The winding of a 220 V motor must not touch its iron. Please design the insulation for one slot; there are 12 in a stator and 48,000 a year.

The slot is 45.5 mm long and runs from radius 11.4 to 16.7 mm. It is 3.4 mm wide at the inner end and 6.3 mm at the floor, with 0.4 mm corners. Its mouth toward the bore is 1.6 mm wide. At each end a plastic former continues the same slot for 2.5 mm. The part goes in from the end, before a needle winds the coils through the mouth. Afterwards a strip 2.7 mm wide and 0.2 mm thick closes the mouth from inside. Copper should lose as little room as possible. Everything is then potted in epoxy and runs near 100 °C.

Film takes the least room: 0.2 mm of polyester faced with aramid paper, class F, which suits 100 °C and soaks well in epoxy. A strip is cut by laser and folded hot over a form of the slot.

It follows the floor and both flanks. At the inner end its lips turn in under the tooth tips, about 0.9 mm each, and stop at the edges of the 1.6 mm mouth. Without lips the turns nearest the bore would lie on bare iron. The closing strip then overlaps each lip by 0.55 mm, so no straight path remains from wire to tooth.

The length is 50.5 mm, which is the stack plus 2.5 mm at each end. The film thus ends flush with the formers, well clear of the stack's sharp edge.

The part in CadQuery (millimetres):

```python
"""Slot liner. Its lips turn in under the tooth tips, as far as the slot's mouth."""

import math
import cadquery as cq

SLOTS = 12
SHEET = 0.35
SHEETS = 130
STACK = SHEET * SHEETS
HALF_SLOT = math.radians(180 / SLOTS)
TOOTH_W, SLOT_MOUTH, SLOT_TOP, SLOT_FLOOR, SLOT_R = 2.6, 1.6, 11.4, 16.7, 0.4
FORMER_T = 2.5
LINER_T = 0.2
LINER_L = STACK + 2 * FORMER_T


def flank(x, tooth=TOOTH_W):
    """Half the width of a slot at x along its middle."""
    return x * math.tan(HALF_SLOT) - tooth / 2 / math.cos(HALF_SLOT)


def trough(inset):
    wide, top, floor, radius = TOOTH_W + 2 * inset, SLOT_TOP + inset, SLOT_FLOOR - inset, SLOT_R - inset
    half = [(top, flank(top, wide)), (floor, flank(floor, wide))]
    points = [(x, -y) for x, y in half] + half[::-1]
    return cq.Workplane("XY").polyline(points).close().extrude(LINER_L).edges("|Z").fillet(radius)


mouth = (
    cq.Workplane("XY")
    .box(2 * LINER_T, SLOT_MOUTH, LINER_L, centered=(False, True, False))
    .translate((SLOT_TOP, 0, 0))
)

result = trough(0).cut(trough(LINER_T)).cut(mouth)
```
